A slotted optical sensor tells a machine axis where its travel ends. The moving plate needs something that interrupts the light.

Datum: the moving plate's underside, midway between two M3 threads that lie 12 mm apart along the travel.
- The sensor's slot is 6 mm wide, with its middle 7 mm to one side of the threads' line.
- The sensor's top is 4 mm below the datum and the slot's floor 13 mm below. The sensor's body passes under the screws.
- At the end of travel the datum stands level with the light beam. The beam must already be blocked 8 mm earlier, and stay blocked if the plate overruns by 5 mm.
- Speed up to 600 mm/s; no load but its own mass.
- Three axes per machine, 900 pieces a year.

An opaque blade that keeps its shape is enough, so this is a small angle of 1 mm galvanised steel. It is laser cut and bent once, and needs no coating afterwards.

The blade's middle is 7 mm from the screws, which leaves 2.5 mm on each side in the slot. It drops 9 mm: 5 mm into the sensor, and 4 mm short of the slot's floor.

Along the travel it is 20 mm long. It blocks the beam 10 mm before the end and still covers it by 5 mm after the overrun.

The foot lies flat under the moving plate. With 1 mm of sheet and low button heads of 1.65 mm, 1.35 mm stays clear above the sensor. The two 3.4 mm holes keep the blade parallel to the travel and leave a little play for setting it.

CAD program (build123d, mm):

```python
"""Home flag."""

from itertools import product as combinations
from build123d import *

RIGHT = (1, 0, 0)
BACK = (0, 1, 0)
UP = (0, 0, 1)
DOWN = (0, 0, -1)


def both(size, about=0):
    return about - size, about + size


def grid(xs, ys, zs):
    """Every point of the given rows; a single number is a row of one."""
    return list(combinations(*(row if hasattr(row, "__iter__") else [row] for row in (xs, ys, zs))))


def facing(point, way):
    """A place whose z runs along way, and whose x stays the product's x where it can."""
    return Plane(point, x_dir=BACK if abs(way[0]) == 1 else RIGHT if way[0] == 0 else UP, z_dir=way).location


FLAG_SHEET = 1
CLEAR = {3: 3.4, 4: 4.5, 5: 5.5, 6: 6.6, 8: 9}
SENSOR_X = 24
FLAG_LENGTH, FLAG_DROP, FLAG_SCREW_X, FLAG_SCREWS = 20, 9, 17, 6


def bosses(diameter, length, points=((0, 0, 0),), way=UP, mode=Mode.ADD):
    with Locations(*(facing(p, way) for p in points)):
        Cylinder(diameter / 2, length, align=(Align.CENTER, Align.CENTER, Align.MIN), mode=mode)


def holes(diameter, depth, points=((0, 0, 0),), way=DOWN):
    bosses(diameter, depth, points, way, Mode.SUBTRACT)


def outline(points, radii=()):
    """A polygon, with a radius at the corners that radii lists as (corner, radius)."""
    face = Face(Wire.make_polygon(points))
    for corner, radius in radii:
        face = face.fillet_2d(radius, [face.vertices().sort_by_distance(corner)[0]])
    return face if face.normal_at().Z > 0 else -face


def folded(points, thick, wide=None):
    """The section of a sheet that lies left of the line through points. A bend's inner radius is the thickness, unless wide gives its outer one by the point's number."""
    line = [Vector(p) for p in points]
    normals = [Vector(0, 0, 1).cross(b - a).normalized() for a, b in zip(line, line[1:])]
    mitres = [(a + b) / (1 + a.dot(b)) for a, b in zip([normals[0], *normals], [*normals, normals[-1]])]
    other = [p + m * thick for p, m in zip(line, mitres)]
    radii = []
    for k, (p, q, a, b) in enumerate(zip(line[1:], other[1:], normals, normals[1:]), 1):
        outer, inner = (p, q) if a.cross(b).Z > 0 else (q, p)
        radius = (wide or {}).get(k, 2 * thick)
        radii += [(outer, radius), (inner, radius - thick)]
    return outline(line + other[::-1], radii)


blade = SENSOR_X + FLAG_SHEET / 2 - FLAG_SCREW_X
with BuildPart() as flag:
    extrude(Plane.XZ * folded([(blade, -FLAG_DROP), (blade, 0), (-5, 0)], FLAG_SHEET), FLAG_LENGTH / 2, both=True)
    holes(CLEAR[3], FLAG_SHEET, grid(0, both(FLAG_SCREWS), 0))

result = flag.part
```
